A table-top carousel stands on three hollow ball feet, and I need the leg that joins each ball to the tower. That makes 60,000 legs a year.

Take the mouth of the tower's socket, on its horizontal axis, as datum. The socket is octagonal, 12.75 mm across flats at the mouth, narrows 0.6 degrees a side and is 8.5 deep, with corners up, down and to the sides. Across its upper and lower corners lie two lands, 5.5 wide, that bring it down to 12.52 mm. Its rim is at least 16.8 mm across.

The ball's centre lies 31.1 mm outward and 56.7 mm down. Its neck points up and back toward the tower, 26 degrees from vertical. A blunt ridge crosses the neck 30.4 mm from the ball's centre, and the ball's faces fall away from it by 13 degrees on either side. From the ridge rises a round spigot 9 long, 8.6 mm across at the root, narrowing 0.6 degrees a side.

The leg comes off the tower by hand but never off the ball. At worst one leg carries the whole loaded model, 3.7 N. Use is indoors or on dry days.

The ball's axis meets the socket's axis 3.5 mm outside the mouth, so I put the leg's round head there and cut a flat on it that bears on the lower part of the socket's rim. An octagonal peg, 8.5 mm long, enters the socket. At the mouth it is 12.6 mm across flats, 0.08 more than the lands, which grip it until a hand pulls it off.

The leg is ABS, injection moulded and parted through both axes, so peg and leg come out of one mould. A single slide from the ball's end cores the leg up into its head. Just behind the lead-in at the mouth this leaves a wall of about 1.45 mm round a bore of 8.7 mm. The bore follows the spigot's taper with 0.1 mm on the diameter for glue, which makes that joint permanent. The leg's flat end rests on the ball's ridge at both sides of the spigot, and elsewhere stands up to 1.3 mm off the ball.

Outside, the leg tapers from a radius of 7.4 at the head to 5.8 at the ball. Four pockets lighten the peg from its two sides and leave a 2.4 mm web between them. They open in the mould's direction and need no slides.

The part in CadQuery (millimetres):

```python
"""Leg. The origin is the centre of its round head, on the socket's axis and 3.5 mm outside the mouth; x runs down the leg to the ball, and z is level, across the leg."""

from itertools import permutations
from itertools import product as combine
from math import cos, radians, sin, tan
import cadquery as cq

PORT_AF = 12.6
GLUE_GAP = 0.1
STOP_RING = 1  # between the two sockets of a sleeve
SLEEVE_L = 18
SOCKET_DEPTH = (SLEEVE_L - STOP_RING) / 2
WALL, DRAFT, RIB_DRAFT, LEAD = 1.5, 1, 0.6, 0.4
MOTOR_Z = 88
BALL_R = 31.5
BALL_CORNER = 0.465
BALL_FLAT = BALL_R * cos(radians(15))
SPIGOT_D = 8.6
SPLAY, LEG_TOP_R, LEG_TIP_R, LEG_FLAT = 26, 7.4, 5.8, 3.5
PEG_POCKET_L, PEG_POCKET_W, PEG_POCKET_AT, PEG_WEB = 5, 2.6, 2.3, 2.4
FLOATS = [(180, -25), (270, 25), (90, -25)]  # bearing of each leg, and the turn of its ball on it
TAPER = 2 * tan(radians(RIB_DRAFT))


def polar(radius, angle):
    return (radius * cos(radians(angle)), radius * sin(radians(angle)))


def turn(axis, angle):
    return cq.Location((0, 0, 0), axis, angle)


def port(plane, length):
    """The kit's octagonal port along the plane's normal, still solid, with its corners on the axes."""
    across_flats = PORT_AF + TAPER * (length - SOCKET_DEPTH)
    return (
        cq.Workplane(plane)
        .polygon(8, across_flats / cos(radians(22.5)))
        .extrude(length, taper=RIB_DRAFT)
        .faces("<Y")
        .edges()
        .chamfer(LEAD)
    )


def ball_corners(radius):
    """The 54 corners of the float's facets; x is the neck."""
    seeds = [(1, 0, 0), (*polar(1, 30), 0), (1 - 2 * tan(radians(15)) * BALL_CORNER, BALL_CORNER, BALL_CORNER)]
    corners = {tuple(s * c for s, c in zip(signs, order)) for seed in seeds for order in permutations(seed) for signs in combine((1, -1), repeat=3)}
    return [turn((0, 0, 1), 45) * cq.Location(cq.Vector(*p) * radius) for p in sorted(corners)]


LEG_AIM = turn((1, 0, 0), 90) * turn((0, 0, 1), SPLAY - 90)  # the leg's x, pointing down and outward along +x
BALL_AIM = LEG_AIM * turn((0, 1, 0), 180) * turn((1, 0, 0), 90 + FLOATS[0][1])
BALL_Z = -min((BALL_AIM * p).toTuple()[0][2] for p in ball_corners(BALL_R))  # its lowest corner stands on the table
LEG_RUN = (MOTOR_Z - BALL_Z) / cos(radians(SPLAY))
LEG_L = LEG_RUN - BALL_FLAT
PEG_DIR = (*polar(1, -90 - SPLAY), 0)
PEG = cq.Plane(origin=(0, 0, 0), xDir=(0, 0, 1), normal=PEG_DIR)


def leg_hollow():
    """Takes the ball's spigot and runs on up into the leg's head."""
    d = SPIGOT_D + GLUE_GAP
    floor = 2 * WALL - LEG_TOP_R
    return (
        cq.Workplane("XY")
        .polyline([
            (LEG_L, 0),
            (LEG_L, d / 2 + LEAD),
            (LEG_L - LEAD, (d - TAPER * LEAD) / 2),
            (floor, (d - TAPER * (LEG_L - floor)) / 2),
            (floor, 0),
        ])
        .close()
        .revolve(360, (0, 0, 0), (1, 0, 0))
        .faces("<X")
        .edges()
        .fillet(3)
    )


leg = (
    cq.Workplane("XY")
    .moveTo(-LEG_TOP_R, 0)
    .threePointArc(polar(LEG_TOP_R, 135), (0, LEG_TOP_R))
    .lineTo(LEG_L, LEG_TIP_R)
    .lineTo(LEG_L, 0)
    .close()
    .revolve(360, (0, 0, 0), (1, 0, 0))
)
leg = leg.cut(cq.Workplane(PEG).workplane(offset=LEG_FLAT).rect(40, 40).extrude(20))
leg = leg.union(port(PEG, LEG_FLAT + SOCKET_DEPTH))

pocket_x = LEG_FLAT + SOCKET_DEPTH - WALL - PEG_POCKET_L / 2
for side in (1, -1):
    pockets = (
        cq.Workplane(cq.Plane(origin=(0, 0, side * LEG_TOP_R), xDir=PEG_DIR, normal=(0, 0, -side)))
        .pushPoints([(pocket_x, PEG_POCKET_AT), (pocket_x, -PEG_POCKET_AT)])
        .rect(PEG_POCKET_L, PEG_POCKET_W)
        .extrude(LEG_TOP_R - PEG_WEB / 2, taper=DRAFT)
    )
    leg = leg.cut(pockets)

result = leg.cut(leg_hollow())
```
